- Pulls a toothed sector when the pressure tube of a dial gauge moves.
- Turns on two parallel pins of 2.97 mm diameter, 32.5 mm apart. Each pin offers 1.2 mm of length between two flat faces.
- Swings about 22° on the sector's pin.
- Pull: about 0.25 N, from a hairspring.
- Both pivots together may have 0.1 mm of play at most.
- The distance between the pins must be adjustable at calibration with a hand tool, without loose pieces, and must stay as set.
- Runs in glycerin at -20 to 60 °C.
- 60,000 a year.

The load is tiny; fit and adjustment decide the shape. I stamp the link from 0.8 mm brass strip, which leaves 0.4 mm of end play on the pins. The eyes are then reamed to 3.0 mm, so each has 0.03 mm of play, 0.06 in all. A rim 1.2 mm wide surrounds each hole.

For adjustment, the 2 mm strap opens at mid-length into an oval bow, 9.2 mm across the link and 4.6 along it, with a 6.6 x 2 mm slot inside. Pliers open or close the bow and the eyes move apart or together. Brass takes a permanent bend, so the length stays as set. The bow's 1.3 mm walls are narrower than the strap, so they bend first. Inside corners are rounded to 0.8 mm.

CAD program (CadQuery, mm):

```python
"""Link."""

import math

import cadquery as cq

TUBE_LEG = 45
COIL = cq.Vector(-18, 20)
COIL_R = 16
COIL_ANGLE = 810
LEVEL_ANGLE = 30
TIP_ARM = 7
MODULE = 0.3
PINION_TEETH = 12
SECTOR_TEETH = 144
MESH_ANGLE = 130
TAIL_R = 7.9
TAIL_ANGLE = -30
STRAP_W = 2
LINK_T = 0.8
EYE_R = 2.7
EYE_HOLE = 3


def polar(r, angle):
    a = math.radians(angle)
    return cq.Vector(r * math.cos(a), r * math.sin(a))


LEG_ANGLE = 90 - (COIL_ANGLE + LEVEL_ANGLE) % 360
COIL_END = COIL + polar(COIL_R, LEG_ANGLE + 90)
TIP = COIL_END + polar(TUBE_LEG + TIP_ARM, LEG_ANGLE)
PIVOT = polar(MODULE * (PINION_TEETH + SECTOR_TEETH) / 2, MESH_ANGLE) * -1
TAIL = PIVOT + polar(TAIL_R, TAIL_ANGLE)

length = (TIP - TAIL).Length

boss = cq.Workplane("XY").slot2D(9.2, 4.6, 90).extrude(LINK_T)
eyes = cq.Workplane("XY").rarray(length, 1, 2, 1).circle(EYE_R).extrude(LINK_T)

link = (
    cq.Workplane("XY")
    .box(length, STRAP_W, LINK_T, centered=(True, True, False))
    .union(boss)
    .union(eyes)
    # corners where the strap meets the boss and the eyes
    .edges("|Z")
    .filter(lambda e: abs(abs(e.Center().y) - STRAP_W / 2) < 0.01)
    .fillet(0.8)
)
link = (
    link.faces(">Z")
    .workplane(origin=(0, 0, 0))
    .slot2D(6.6, 2, 90)
    .cutThruAll()
    .faces(">Z")
    .workplane(origin=(0, 0, 0))
    .rarray(length, 1, 2, 1)
    .hole(EYE_HOLE)
)

result = link
```
